When the upper rotor of our drone pulls, its shaft wants to rise out of the craft. This piece stops it, by pushing up on the inner ring of the foot bearing with 1.9 N at full throttle, while turning with the shaft at up to 2,100 rpm.

From the deck's top face, the bearing's lower face is 4.3 mm up. Its inner ring is 3.2 mm in outside diameter, and the ring beside it stands still. The shaft is 1.99 mm thick and has a notch 0.3 mm deep and 3 mm long, centred 2.1 mm above the deck, for an M2 set screw 3 mm long. The piece must not touch the deck, and nothing that turns may stick out of it. It has to come off with a hex key. Quantity: 5 a year.

The collar has to turn with the inner ring and miss the outer one. So it ends in a nose 3.1 mm across and 0.5 mm high, just smaller than the 3.2 mm ring, and the body stays clear of the bearing below it.

The body is 3.4 mm high. With the nose that makes 3.9 mm, which leaves 0.4 mm above the deck. The set screw sits at half the body's height, 1.7 mm, in line with the shaft's notch.

The body's diameter comes from the screw. Seated in the notch, its outer end is 0.7 + 3 = 3.7 mm from the axis, so at 7.4 mm across the screw is flush at its middle, and has about 2.7 mm of thread. But its end is flat and the body is round: the screw's rim, 1 mm to the side, is 3.83 mm from the axis and sticks out by 0.13 mm, which the brief forbids. A screw at its upper length limit of 3.2 mm would stick out by 0.33 mm. Before the collar is made, its body (LIFT_D) must grow to 8.2 mm across, which sinks both.

Free-cutting brass is turned and reamed in one chucking, which keeps the nose square to the 2 mm bore. It is then parted off and tapped across. The load is small, so nothing stronger is needed.

CAD program (FreeCAD, mm):

```python
"""Lift collar, nose up. z = 0 is its underside, 0.4 mm above the deck's top face."""

import FreeCAD as App
import Part
from FreeCAD import Vector

M2 = 2
PIN_D = 2
LIFT_D, LIFT_L, NOSE_D, NOSE_L = 7.4, 3.4, 3.1, 0.5


def turned(profile):
    """The half section of a round piece, from (diameter, z) corners."""
    points = [Vector(d / 2, 0, z) for d, z in profile]
    return Part.Face(Part.makePolygon(points + points[:1]))


LIFT_PROFILE = [(NOSE_D, LIFT_L + NOSE_L), (NOSE_D, LIFT_L + 0.3), (NOSE_D + 0.6, LIFT_L), (LIFT_D - 0.4, LIFT_L), (LIFT_D, LIFT_L - 0.2), (LIFT_D, 0)]


def bored(profile, d):
    """A turned outside with a hole right through."""
    return turned([(d, profile[0][1]), *profile, (d, profile[-1][1])])


collar = bored(LIFT_PROFILE, PIN_D).revolve(Vector(0, 0, 0), Vector(0, 0, 1), 360)
collar = collar.cut(Part.makeCylinder(M2 / 2, LIFT_D, Vector(0, 0, LIFT_L / 2), Vector(0, 1, 0)))

result = collar
Part.show(result)
```
